Please design the levelling foot for a 19 kg bench instrument. Four of them stand 490 mm apart one way and 133 mm the other, and fingers turn them to level the instrument on a bench that is 5 mm per metre out.

Take the underside of the pad above as datum. The pad is 60 x 57 mm, with an M8 thread through its middle; keep the foot within that outline. Screwed home, the foot holds the pad 40 mm above the bench. An M8 x 30 stud is locked into the foot and turns with it; 15 mm of it stands out at the top. Underneath goes a rubber disc, 32 mm across and 2 mm thick, which alone should touch the bench.

If someone leans on the instrument with 30 N, two feet may carry everything, about 110 N each. Clean room; benches get wiped. 800 a year.

A round foot can be gripped at any angle, so it is turned from stainless steel 303 bar, 40 mm across, and left bright. Steel also puts weight at the lowest point: each foot weighs about 0.36 kg. Blackened free-cutting steel would be cheaper, but blackening keeps rust off only while it is oiled, and wiping the bench takes the oil away: the foot would rust and shed particles in the clean room.

The body is 39 mm high, and the rubber makes up the last millimetre. The disc lies in a recess 32.4 mm across and 1 mm deep, so half its thickness stands out and the recess wall keeps it from creeping sideways. The load is light for it: 110 N on 804 mm² is 0.14 MPa.

The M8 thread is 17 mm deep for the 15 mm of stud that it takes. Levelling needs 490 x 0.005 = 2.5 mm, or two turns of 1.25 mm, and leaves 12.5 mm of stud above the pad's underside.

The top 5 mm is a neck 33 mm across. The lower edge is rounded to 2.5 mm, which still leaves a narrow flat ring round the recess.

CAD program (CadQuery, mm):

```python
"""Foot, of stainless steel 303, left bright."""

import cadquery as cq

FOOT_D = 40
FOOT_H = 40
FOOT_NECK = (33, 5)
FOOT_R = 2.5
SOLE_D, SOLE_T, SOLE_OUT = 32, 2, 1
STUD_M = 8
STUD_TAP = 17
LOOSE = 0.4
CHAMFER = 0.5
PITCH = {2: 0.4, 2.5: 0.45, 3: 0.5, 4: 0.7, 5: 0.8, 6: 1, 8: 1.25}


def tap(body, face, m, depth):
    """Blind threads; the core hole goes two pitches deeper."""
    body = body.faces(face).workplane().hole(m, depth)
    return body.faces(face).workplane().hole(m - PITCH[m], depth + 2 * PITCH[m])


high = FOOT_H - SOLE_OUT
foot = (
    cq.Workplane("XY", origin=(0, 0, -high))
    .circle(FOOT_D / 2)
    .extrude(high - FOOT_NECK[1])
    .faces(">Z")
    .edges()
    .chamfer(CHAMFER)
    .faces("<Z")
    .edges()
    .fillet(FOOT_R)
    .faces(">Z")
    .workplane()
    .circle(FOOT_NECK[0] / 2)
    .extrude(FOOT_NECK[1])
    .faces("<Z")
    .workplane()
    .hole(SOLE_D + LOOSE, SOLE_T - SOLE_OUT)
)
foot = tap(foot, ">Z", STUD_M, STUD_TAP)

result = foot
```
